Middle section of an underwater vehicle, dry inside at 300 m in sea water; 20 a year. Datum: aft joint face, x forward; angles from top toward starboard.
- Joint faces 300 apart, flush with Ø230 neighbours. Their Ø210 H8 sockets are free to a depth of 39, and Ø212 over the first 14. End load 125 kN.
- Eight radial M5 per joint, 10 beyond its face, 7.2 into this part: every 45° from 22.5°, but 286.5° for 292.5°.
- Ø4 dowel, front face, 0°, radius 110.5.
- Chassis flange at x = 335: six M5, radius 96.5, at 0, 60, 120, 174, 240, 300°.
- Radius-88 plates enter from aft.
- Sealed fittings, x/angle: M20 × 1.5, head Ø34, seat radius 111: 128/92°, 185/92°, 115/45°. M8 × 1, Ø15, 111: 157/98°. M12 × 1.5, Ø20, 114: 25, 73, 157, 237 at 0°.
- Mast: M5 at 49, 197, 0°. Anode: Ø34, M5, radius 113, 145/225°.
- Joints must pry open.

The fittings decide the wall. A seat at radius 111 needs thread under it, so I bore the middle to Ø204 and keep 13 mm. Hoop stress is then only 3.0 × 115 / 13 = 27 MPa. At 20 a year I turn the part from thick 6061-T6 tube, mill the ports, then hard anodise it and paint only the Ø230 skin. The anode's seat and thread are masked from both, because zinc protects the hull only through bare metal.

Each end is a spigot 35 long with a Ø182 bore, which passes the plates and leaves a face for the flange's threads. Two O-ring grooves, 2.8 deep and 4.8 wide, lie 20 and 28 mm from the joint face, inboard of the screws. The spigot's root is stepped up to fill the wider socket mouth. Shoulders carry the end load, so the screws do not. The radial screw holes are blind, because a through hole would leak. Two notches at each joint, 18 wide, take a blade to start it.

CAD program (CadQuery, mm):

```python
"""Control hull. The solid's origin is on the axis at the aft joint face; stations, such as 583, count from a point 455 aft of it."""

import cadquery as cq

HULL_R = 115
PITCH = {3: 0.5, 4: 0.7, 5: 0.8, 6: 1.0, 8: 1.25}  # ISO 261 coarse threads
DOWEL_D = 4
DOWEL_DEPTH = 8
KEY_STEP = 6  # degrees; the odd screw of each seam lies to port


def radial(x, angle, r):
    """A place whose z points away from the hull's axis."""
    return cq.Location((x, 0, 0), (1, 0, 0), angle) * cq.Location((0, 0, r))


def ahead(x, y=0, z=0):
    """A place whose z points to the nose, with its x to port and its y up."""
    return cq.Location(cq.Plane((x, y, z), (0, 1, 0), (1, 0, 0)))


def keyed(count):
    """The angles of a ring of screws. One is out of step, so that the joint goes together one way only."""
    return [360 / count * (k + 0.5) - KEY_STEP * (k == count - 2) for k in range(count)]


def raised(places, height):
    return [place * cq.Location((0, 0, height)) for place in places]


def from_station(x, places):
    """The places as a piece sees them whose origin is on the axis at this station."""
    return [cq.Location((-x, 0, 0)) * place for place in places]


TAIL_SEAM = 455
MID_SEAM = 755

SOCKET_R, SPIGOT_PLAY, SPIGOT_LENGTH, SPIGOT_BORE_R = 105, 0.04, 35, 91
GROOVE_DEPTH = 2.8
GROOVE_WIDTH = 4.8
GROOVES = (20, 28)  # middles, from the seam
STEP, STEP_LENGTH, STEP_RAMP, STEP_PLAY = 1, 13.5, 3, 0.08  # a socket's mouth is wider, so that the O-rings pass its screw holes untouched
SEAM_SCREW_SETBACK = 10
SEAM_SCREW_REACH = 7.2
SECTION_ANGLES = keyed(8)
TAIL_SEAM_SCREWS = [radial(TAIL_SEAM - SEAM_SCREW_SETBACK, a, HULL_R) for a in SECTION_ANGLES]
MID_SEAM_SCREWS = [radial(MID_SEAM + SEAM_SCREW_SETBACK, a, HULL_R) for a in SECTION_ANGLES]
SPIGOT_THREADS = raised(TAIL_SEAM_SCREWS + MID_SEAM_SCREWS, SOCKET_R + STEP - STEP_PLAY - HULL_R)
PRY_NOTCH, PRY_FLOOR_R, PRY_ANGLES = (18, 10), 108, (160, 340)
JOINT_DOWEL = ahead(MID_SEAM, 0, 110.5)


def spigot_root(seam, way, r):
    return [(seam, r + STEP - STEP_PLAY), (seam + way * STEP_LENGTH, r + STEP - STEP_PLAY), (seam + way * (STEP_LENGTH + STEP_RAMP), r - SPIGOT_PLAY)]


def groove_spans(middles):
    return [(x - GROOVE_WIDTH / 2, x + GROOVE_WIDTH / 2) for x in middles]


CONTROL_BORE_R = 102
CONTROL_LENGTH = MID_SEAM - TAIL_SEAM
CONTROL_OUTSIDE = [
    (-SPIGOT_LENGTH, SOCKET_R - 1), (2 - SPIGOT_LENGTH, SOCKET_R - SPIGOT_PLAY), *reversed(spigot_root(0, -1, SOCKET_R)), (0, HULL_R - 0.6), (0.6, HULL_R)]
CONTROL_OUTSIDE += [(CONTROL_LENGTH - x, r) for x, r in reversed(CONTROL_OUTSIDE)]
CONTROL_INSIDE = [(-SPIGOT_LENGTH, SPIGOT_BORE_R + 1), (1 - SPIGOT_LENGTH, SPIGOT_BORE_R)]
CONTROL_INSIDE += [(CONTROL_LENGTH - x, r) for x, r in reversed(CONTROL_INSIDE)]
CONTROL_BAY = (8, CONTROL_LENGTH - 8)
CONTROL_GROOVES = [-x for x in GROOVES] + [CONTROL_LENGTH + x for x in GROOVES]
LARGE_PORT, SMALL_PORT, SENSOR_PORT = (20, 1.5, 34, 111, 23), (12, 1.5, 20, 114, 13), (8, 1, 15, 111, 9)
PORT_END_R = 96
PORTS = {name: (x, angle, kind) for name, x, angle, kind in (
    ("switch", 583, 92, LARGE_PORT), ("service", 640, 92, LARGE_PORT), ("depth", 612, 98, SENSOR_PORT), ("valve", 570, 45, LARGE_PORT),
    ("uhf", 480, 0, SMALL_PORT), ("wifi", 528, 0, SMALL_PORT), ("gnss", 612, 0, SMALL_PORT), ("strobe", 692, 0, SMALL_PORT))}
ANODE_D, ANODE_T, ANODE_REACH = 34, 6, 6
AFT_ANODE_ANGLE, AFT_ANODE_R = 225, 113
AFT_ANODE = radial(600, AFT_ANODE_ANGLE, AFT_ANODE_R)
MAST_SCREWS = [radial(x, 0, HULL_R) for x in (504, 652)]
FLANGE_X = MID_SEAM + SPIGOT_LENGTH
FLANGE_SCREW_R = 96.5
FLANGE_SCREWS = [
    ahead(FLANGE_X) * cq.Location((0, 0, 0), (0, 0, 1), angle) * cq.Location((FLANGE_SCREW_R, 0, 0)) for angle in keyed(6)]
RAIL_END_REACH = 8


def tap_depth(size, reach):
    """How deep a blind hole is tapped for a screw that reaches so far in."""
    return reach + 1.6 * PITCH[size]


def drill_depth(size, reach):
    return tap_depth(size, reach) + 1.6 * PITCH[size]


def cut_at(body, places, tool):
    """Cuts a copy of the tool at each place."""
    return body.cut(cq.Workplane("XY").pushPoints(places).eachpoint(lambda place: tool.moved(place)))


def drill(body, places, diameter, depth):
    """Drills down from each place; the tool stands 1 proud of it."""
    return cut_at(body, places, cq.Solid.makeCylinder(diameter / 2, depth + 1, cq.Vector(0, 0, -depth)))


def blind_threads(body, places, size, reach):
    body = drill(body, places, size, tap_depth(size, reach))
    return drill(body, places, size - PITCH[size], drill_depth(size, reach))


def grooves(body, spans, inner, outer):
    for start, end in spans:
        body = body.cut(cq.Workplane("YZ", origin=(start, 0, 0)).circle(outer).circle(inner).extrude(end - start))
    return body


hull = (
    cq.Workplane("XY")
    .polyline([*CONTROL_OUTSIDE, *reversed(CONTROL_INSIDE)])
    .close()
    .revolve(360, (0, 0, 0), (1, 0, 0))
)
hull = grooves(hull, [CONTROL_BAY], SPIGOT_BORE_R - 1, CONTROL_BORE_R)
hull = grooves(hull, groove_spans(CONTROL_GROOVES), SOCKET_R - GROOVE_DEPTH, SOCKET_R)

pry_notch = cq.Workplane("XY").slot2D(*PRY_NOTCH, 90).extrude(HULL_R - PRY_FLOOR_R + 1).val()
hull = cut_at(hull, [radial(x, angle, PRY_FLOOR_R) for x in (0, CONTROL_LENGTH) for angle in PRY_ANGLES], pry_notch)

for x, angle, (thread, _, head, seat, _) in PORTS.values():
    port = [radial(x - TAIL_SEAM, angle, HULL_R)]
    hull = drill(hull, port, head + 1, HULL_R - seat)
    hull = drill(hull, port, thread, HULL_R - PORT_END_R)

hull = cut_at(hull, from_station(TAIL_SEAM, [AFT_ANODE]), cq.Solid.makeCylinder(ANODE_D / 2 + 0.5, ANODE_T))
hull = blind_threads(hull, from_station(TAIL_SEAM, [AFT_ANODE]), 5, ANODE_REACH)
hull = blind_threads(hull, from_station(TAIL_SEAM, SPIGOT_THREADS + MAST_SCREWS), 5, SEAM_SCREW_REACH)
hull = blind_threads(hull, from_station(TAIL_SEAM, FLANGE_SCREWS), 5, RAIL_END_REACH)
hull = drill(hull, from_station(TAIL_SEAM, [JOINT_DOWEL]), DOWEL_D, DOWEL_DEPTH + 1)

result = hull
```
